A 90 kg drone stands on four feet under two skid tubes of 22 mm diameter, whose axes run 18 mm above the ground. Each foot is held by one M4 button-head screw that passes up through the tube. A flanged metal sleeve, 6 mm thick and 3 mm long with a 12 mm flange at its lower end, takes the screw's pull against the tube. A firm landing puts about 330 N on a foot. It must grip wet metal truck beds and concrete and stand sun and crop chemicals; 80,000 a year.

Grip and a soft landing call for rubber, and EPDM stands up to sun and weather. I mould a block 38 mm long and 29 mm wide at the top, with a saddle that fits the tube from below and keeps the foot from turning on its single screw. Under the tube there are 7 mm of rubber.

Screw and sleeve sit in a recess 4.5 mm deep. Its roof leaves 2.5 mm of rubber where the sleeve's flange allows 2 mm, so the foot is squeezed by 0.5 mm and can't rattle, while the screw still pulls metal on metal. The head ends 1.8 mm above the ground while the foot is unloaded. In EPDM of 60 Shore A, with a modulus of about 4 MPa, the 0.6 MPa of a firm landing squeezes the 7 mm of rubber by 15%, or about 1 mm. That leaves about 0.8 mm for wear; a foot worn further must be replaced, or its steel head strikes the ground.

The sides taper by 8 degrees. Two shallow pockets in the sole let it yield a little on rough ground. About 530 mm² remain in contact, so a firm landing presses with 0.6 MPa.

The part in OpenSCAD (millimetres):

```openscad
// Skid foot. z = 0 is the tube's axis.

$fn = 96;

SIDES = [1, -1];
SPACER_D = 6;
SPACER_FLANGE = 12;
SKID_D = 22;
SKID_Z = 18;
eps = 0.01;

// A cone of radius r at z = 0, narrowing upward by the draft; it starts at z = -below.
module peg(r, h, draft, below = 0) {
    translate([0, 0, -below])
        cylinder(h = h + below, r1 = r + below * tan(draft), r2 = r - h * tan(draft));
}

// A w x l block with corners of radius r at z = 0, narrowing upward by the draft.
module prism(w, l, h, draft, r, below = 0) {
    hull()
        for (x = [-1, 1], y = [-1, 1])
            translate([x * (w / 2 - r), y * (l / 2 - r), 0])
                peg(r, h, draft, below);
}

difference() {
    translate([0, 0, -4])
        mirror([0, 0, 1])
            prism(38, 29, SKID_Z - 4, 8, r = 5);

    // skid tube
    rotate([0, 90, 0])
        cylinder(h = 60, d = SKID_D, center = true);

    // spacer and its flange
    translate([0, 0, -SKID_Z]) {
        peg((SPACER_FLANGE + 0.6) / 2, 4.5, 1, below = eps);
        cylinder(h = SKID_Z, d = SPACER_D);
    }

    // pockets in the underside
    for (s = SIDES)
        translate([s * 11.5, 0, -SKID_Z])
            prism(5, 19, 4, 3, r = 1.5, below = eps);
}
```
